We need the floor and the two long walls of a parts washer's tank, 4,000 a year. Measure from the middle of the floor's underside. Two end panels, 519 mm wide, stand on the floor between the walls with their wet faces at x = ±531 mm. Their weld flanges point outward to x = ±546, and their rims lie 269 mm up. A drain boss with a 17.8 mm spigot is welded in from below at x = 340 on the centre line. Four leg brackets, 974.6 x 433.6 mm over their outer faces, are welded under the floor. The tank holds 91 L of water-based cleaner, 165 mm deep, and people rest their hands and forearms on the long walls' top edges.

The tank must be tight and safe to touch, and its long seams are the ones most worth avoiding. So floor and walls are one sheet of 1 mm DC01, laser cut, hemmed and folded to a U, then welded and powder coated. A drawn tank would need a very large die for 4,000 a year.

The U is 521 mm wide outside, which gives the 519 mm the ends need. It is 1,092 mm long, so the walls and floor run 15 mm past each wet face and lap the end panels' flanges for welding.

The top edges are folded inward in a 12 mm hem, which buries the cut edge and stiffens the wall a little. The hems stop 0.6 mm short of the end panels. Past them, a wall that ended at the hem's fold would leave its last 15.6 mm at each of the four corners raw and bare, 1.5 mm below the rim, where a hand can rest. So the wall rises there in a 15 mm ear, level with the end panel's rim, and the 0.6 mm gap lets the hem fold beside it. Once the end panels are in, a TIG bead joins each ear to the rim's cut edge and fills the gap at the hem's end. The bead is ground level with the rim, and the ear to a 1 mm radius on the outside and at its tip, before coating. The drawing calls for both; the model shows the ears before welding. The long wall still has no wide flange, so it will give when someone leans on its middle. The 18 mm drain hole leaves 0.2 mm on the boss's spigot, enough to centre it for welding.

The model, in FreeCAD:

```python
"""Basin."""

import FreeCAD as App
import Part
from FreeCAD import Vector

BASIN_L, BASIN_W, BASIN_H, BASIN_T = 1092, 521, 269, 1
HEM, HEM_R = 12, 0.5
END_RIM = 15
WALL_X, WALL_Y = BASIN_L / 2 - END_RIM, BASIN_W / 2 - BASIN_T  # wetted faces
DRAIN_X, DRAIN_HOLE = 340, 18
CORNER_GAP = 0.6  # the hems stop this far short of the end panels

t, top = BASIN_T, BASIN_H - BASIN_T - HEM_R


def trough(width, bottom, radius):
    """Block up to top, its long bottom edges rounded."""
    block = Part.makeBox(BASIN_L, width, top - bottom, Vector(-BASIN_L / 2, -width / 2, bottom))
    edges = [
        e for e in block.Edges
        if e.BoundBox.ZMax < bottom + 0.01 and e.BoundBox.XLength > 1
    ]
    return block.makeFillet(radius, edges)


inside = trough(2 * WALL_Y, t, t)
basin = trough(BASIN_W, 0, 2 * t).cut(inside)

# hems, between the end panels
y = WALL_Y - HEM_R  # centre of the fold
x = -(WALL_X - CORNER_GAP)
outer_fold = Part.Arc(
    Vector(x, y + HEM_R + t, top),
    Vector(x, y, top + HEM_R + t),
    Vector(x, y - HEM_R - t, top),
)
leg = Part.makePolygon([
    Vector(x, y - HEM_R - t, top),
    Vector(x, y - HEM_R - t, BASIN_H - HEM),
    Vector(x, y - HEM_R, BASIN_H - HEM),
    Vector(x, y - HEM_R, top),
])
inner_fold = Part.Arc(
    Vector(x, y - HEM_R, top),
    Vector(x, y, top + HEM_R),
    Vector(x, y + HEM_R, top),
)
foot = Part.LineSegment(Vector(x, y + HEM_R, top), Vector(x, y + HEM_R + t, top))
profile = Part.Wire([outer_fold.toShape()] + leg.Edges + [inner_fold.toShape(), foot.toShape()])
hem = Part.Face(profile).extrude(Vector(2 * (WALL_X - CORNER_GAP), 0, 0))
hems = [hem, hem.mirror(Vector(0, 0, 0), Vector(0, 1, 0))]

# ears past the hems, level with the end panels' rims; TIG welded to them, then ground to a 1 mm radius
ears = [
    Part.makeBox(END_RIM, t, BASIN_H - top, Vector(ear_x, ear_y, top))
    for ear_x in (-BASIN_L / 2, WALL_X)
    for ear_y in (-BASIN_W / 2, WALL_Y)
]
basin = basin.multiFuse(hems + ears)

drain = Part.makeCylinder(DRAIN_HOLE / 2, 4 * t, Vector(DRAIN_X, 0, -2 * t))
result = basin.cut(drain).removeSplitter()
Part.show(result)
```
